The rear bearing of an oil pump sits in a 42 mm bore, open at the end of a 74 mm round drum. This part closes the bore and limits how far the bearing can move. Measured inward from the drum's end face, the bearing starts at 9 mm and the shaft's end stands at 8 mm. The 42 mm outer ring must be free to move 0.6 mm outward, and the turning inner ring, 23.6 mm across, must never be touched. An O-ring of 42 × 2 mm lies in a recess in the drum's face, and three M6 threads stand on a 61 mm circle. Oil at up to 80 °C and 0.2 bar above atmosphere fills the bore. The yearly need is 1,500.

Pressure is slight here: 0.2 bar over the O-ring's 47.4 mm recess pushes with only 35 N. The shape follows from the bearing, and a round part of this size is simplest turned from free-cutting bar.

A spigot 41.9 mm across enters the bore by 8.4 mm, which leaves the bearing its 0.6 mm. Its end is hollowed 34 mm wide and 3 mm deep. Only the outer ring can then touch it, and the shaft's end keeps 2.6 mm of clearance.

The flange is 74 mm across to match the drum and 6 mm thick. Its flat face squeezes the O-ring, so it needs no groove of its own. Spigot and joint face are turned in one holding to keep them square. Three 6.6 mm holes take the screws.

The part in CadQuery (millimetres):

```python
"""End cover. Its spigot keeps the rear bearing in."""

import cadquery as cq

EDGE = 0.5
M6_CLEAR = 6.6
REAR_D = 42
REAR_W = 13
REAR_WALL = 10
RELIEF_D = 34
END_GAP = 0.6  # the front bearing locates the shaft; the rear one floats this far each way
DRUM_D = 74
DRUM_TOP = 32
END_T = 6
END_PCD = 61
END_SPIGOT_D, END_SPIGOT_L = REAR_D - 0.1, DRUM_TOP - REAR_WALL - REAR_W - END_GAP
END_HOLLOW_H = 3

tip = -END_SPIGOT_L
spigot = (
    cq.Workplane("XY")
    .circle(END_SPIGOT_D / 2)
    .extrude(tip)
    .faces("<Z")
    .edges()
    .chamfer(EDGE)
)
hollow = cq.Workplane("XY", origin=(0, 0, tip)).circle(RELIEF_D / 2).extrude(END_HOLLOW_H)

result = (
    cq.Workplane("XY")
    .circle(DRUM_D / 2)
    .extrude(END_T)
    .faces(">Z")
    .edges()
    .chamfer(EDGE)
    .union(spigot)
    .cut(hollow)
    .faces(">Z")
    .workplane(origin=(0, 0, 0))
    .polarArray(END_PCD / 2, 0, 360, 3)
    .hole(M6_CLEAR)
)
```
